This hand lever pulls a grooved pipe adapter into a socket and holds it there; 100,000 are needed a year, for outdoor use around fertiliser. Take the pivot, a 6 mm pin, as datum: the socket's axis is 37.5 mm inboard, its bore has a radius of 31.9 mm, and the ears leave a 10.4 mm slot. The adapter's groove, of 11.1 mm radius, is centred 1.6 mm outboard; it starts 3.05 mm above the pivot and must be drawn down to about 1.7 mm, against a thrust that reaches 2.4 kN in service. Shut, the lever hangs down past a body that reaches 0.4 mm outboard, then rests on a collar 3.3 mm inboard, 45 to 59 mm down. Square out, it must leave the bore clear, and at 110 degrees its back meets a face 8.7 mm from the pivot. A 2.5 mm clip wire, 7.3 mm outboard and 2 mm up, must keep it shut. Closing takes up to 11.3 N m, and a pull ring of 2 mm wire, up to two wires side by side, hangs near the tip.

The lobe does the work: 7.5 mm radius, centred 1.4 mm off the pivot. Shut, it has drawn the adapter down 1.3 mm and lies about 18 degrees past its highest point, so the load presses the lever shut. The crown is only 5.4 mm from the pivot, which clears the bore by about 0.2 mm when the lever is square out.

I choose 304 stainless for the fertiliser and metal injection moulding for the number, since lobe, holes and handle then need no machining. The sides have 0.5 degrees of draft, and a 3 mm hole cores the hub.

The handle is a T: a 10 mm thumb flange on a web that tapers from about 6 to 4 mm, joined by a 3 mm blend. It reaches 59 mm, and its tip bends inward to meet the collar. A heel, 8.7 mm out, lies just under the clip wire, and its back is the open stop. The 5.2 mm eye passes both wires and is flared at each face.

The model, in FreeCAD:

```python
"""Cam arm."""

from math import asin, atan2, copysign, cos, degrees, hypot, radians, sin, tan

import FreeCAD as App
import Part
from FreeCAD import Vector

BREAK_R = 0.6
HOLE_LEAD = 0.3
ARM_W, PIVOT_D, ARM_DRAFT = 10, 6.2, 0.5
WEB_ROOT, WEB_W = 6, 4  # the web tapers from the hub to the eye
LOBE_R, LOBE_THROW, LOBE_ANGLE, LOBE_TO = 7.5, 1.4, 209, 250
CROWN_R, NECK_Z = 5.4, -12.5  # the crown clears the bore when the arm is open
HEEL_X, HEEL_Z = 8.7, 0.3  # shut, the heel lies just under a safety clip; open, its back meets the body's stop face
CORING_X, CORING_Z, CORING_D = 4.5, -7.5, 3  # cores out the hub
BACK_X, BELLY_X, TIP_X = 10, 2.4, -1.5
KNEE_Z, WAIST_Z, SWELL_Z, ELBOW_Z, TIP_Z = -15.5, -41.5, -46.5, -51.3, -60
FLANGE_T, BLEND_R, HOLLOW_Z, HOLLOW_R = 1.5, 3, -7, 11
EYE_X, EYE_Z, EYE_D, EYE_SINK = 3.2, -48, 5.2, 0.6


def polar(radius, angle, centre=(0, 0)):
    return (centre[0] + radius * cos(radians(angle)), centre[1] + radius * sin(radians(angle)))


def arm_outline(y, inset=0):
    lobe_centre = polar(LOBE_THROW, LOBE_ANGLE)
    lobe_end = polar(LOBE_R, LOBE_TO, lobe_centre)
    chin = (BELLY_X, lobe_end[1] + (BELLY_X - lobe_end[0]) * tan(radians(LOBE_TO + 90)))
    brow_r, foot_r = 3, 1.5  # round the crown's corners with the lobe and the heel
    lobe_from = 180 - degrees(asin((CROWN_R - brow_r - lobe_centre[1]) / (LOBE_R - brow_r)))
    crown_to = degrees(asin((HEEL_Z + foot_r) / (CROWN_R + foot_r)))

    # centre, radius (negative where the outline is concave), outward normal's angle at start and end
    arcs = [
        (lobe_centre, LOBE_R, LOBE_TO, lobe_from),
        (polar(LOBE_R - brow_r, lobe_from, lobe_centre), brow_r, lobe_from, 90),
        ((0, 0), CROWN_R, 90, crown_to),
        (polar(CROWN_R + foot_r, crown_to), -foot_r, crown_to, 90),
    ]
    corners = {(HEEL_X, HEEL_Z): 0.8, (HEEL_X, NECK_Z): 6, (BACK_X, KNEE_Z): 8, (BACK_X, ELBOW_Z): 3,
               (TIP_X, TIP_Z): 1, (TIP_X, SWELL_Z): 4, (BELLY_X, WAIST_Z): 6, chin: 8}  # corner: radius
    normal = 90
    following = list(corners)[1:] + [lobe_end]
    for (corner, radius), target in zip(corners.items(), following):
        heading = degrees(atan2(target[1] - corner[1], target[0] - corner[0]))
        turn = (heading + 90 - normal + 180) % 360 - 180
        radius = -copysign(radius, turn)
        centre = polar(-radius / cos(radians(turn / 2)), normal + turn / 2, corner)
        arcs.append((centre, radius, normal, normal + turn))
        normal += turn

    bends = []
    for centre, radius, start, end in arcs:
        points = [polar(radius - inset, angle, centre) for angle in (start, (start + end) / 2, end)]
        bends.append([Vector(x, y, z) for x, z in points])
    edges = []
    for i, (start, mid, end) in enumerate(bends):
        last_end = bends[i - 1][2]
        if last_end.distanceToPoint(start) > 1e-6:
            edges.append(Part.LineSegment(last_end, start).toShape())
        edges.append(Part.Arc(start, mid, end).toShape())
    return Part.Wire(edges)


def make_arm_hollow():
    """The sunk side of the handle, which leaves the hub and the thumb flange standing."""
    length = hypot(TIP_X - BACK_X, TIP_Z - ELBOW_Z)
    slant_x, slant_z = (TIP_X - BACK_X) / length, (TIP_Z - ELBOW_Z) / length
    top = (BACK_X - FLANGE_T, HOLLOW_Z)
    elbow = (top[0], ELBOW_Z - FLANGE_T * (1 + slant_z) / slant_x)
    past_tip = (elbow[0] + slant_x * 2 * BACK_X, elbow[1] + slant_z * 2 * BACK_X)
    corner = (past_tip[0], HOLLOW_Z)

    round_centre = (top[0] - HOLLOW_R, top[1] - HOLLOW_R)
    round_start, round_mid, round_end = [
        Vector(x, 0, z) for x, z in (polar(HOLLOW_R, angle, round_centre) for angle in (0, 45, 90))
    ]
    sides = Part.makePolygon(
        [round_end] + [Vector(x, 0, z) for x, z in (corner, past_tip, elbow)] + [round_start]
    )
    wire = Part.Wire(sides.Edges + [Part.Arc(round_start, round_mid, round_end).toShape()])
    hollow = Part.Face(wire).extrude(Vector(0, -ARM_W, 0))

    above_floor = Part.makeBox(10 * ARM_W, 10 * ARM_W, 2 * ARM_W, Vector(-5 * ARM_W, -5 * ARM_W, 0))
    floor_normal = Vector(0, EYE_Z - HOLLOW_Z, (WEB_W - WEB_ROOT) / 2)
    above_floor.Placement = App.Placement(
        Vector(0, -WEB_W / 2, EYE_Z), App.Rotation(Vector(0, 0, 1), floor_normal)
    )
    hollow = hollow.common(above_floor)
    floor = max(hollow.Faces, key=lambda face: face.CenterOfMass.y)
    return hollow.makeFillet(BLEND_R, floor.Edges)


def make_countersunk_hole(diameter, mouth_diameter, mouth):
    hole = Part.makeCylinder(diameter / 2, ARM_W, mouth, Vector(0, 1, 0))
    countersink = Part.makeCone(mouth_diameter / 2, 0, mouth_diameter / 2, mouth, Vector(0, 1, 0))
    return hole.fuse(countersink)


arm = Part.makeLoft(
    [arm_outline(0), arm_outline(-ARM_W / 2, ARM_W / 2 * tan(radians(ARM_DRAFT)))],
    True,  # solid
    True,  # ruled
)
side = min(arm.Faces, key=lambda face: face.CenterOfMass.y)
arm = arm.makeFillet(BREAK_R, side.Edges)
arm = arm.cut(make_arm_hollow())

arm = arm.cut(make_countersunk_hole(PIVOT_D, PIVOT_D + 2 * HOLE_LEAD, Vector(0, -ARM_W / 2, 0)))
arm = arm.cut(Part.makeCylinder(CORING_D / 2, ARM_W, Vector(CORING_X, -ARM_W / 2, CORING_Z), Vector(0, 1, 0)))
arm = arm.cut(make_countersunk_hole(EYE_D, EYE_D + 4 * EYE_SINK, Vector(EYE_X, -WEB_W / 2 - EYE_SINK, EYE_Z)))

result = arm.fuse(arm.mirror(Vector(0, 0, 0), Vector(0, 1, 0))).removeSplitter()
Part.show(result)
```
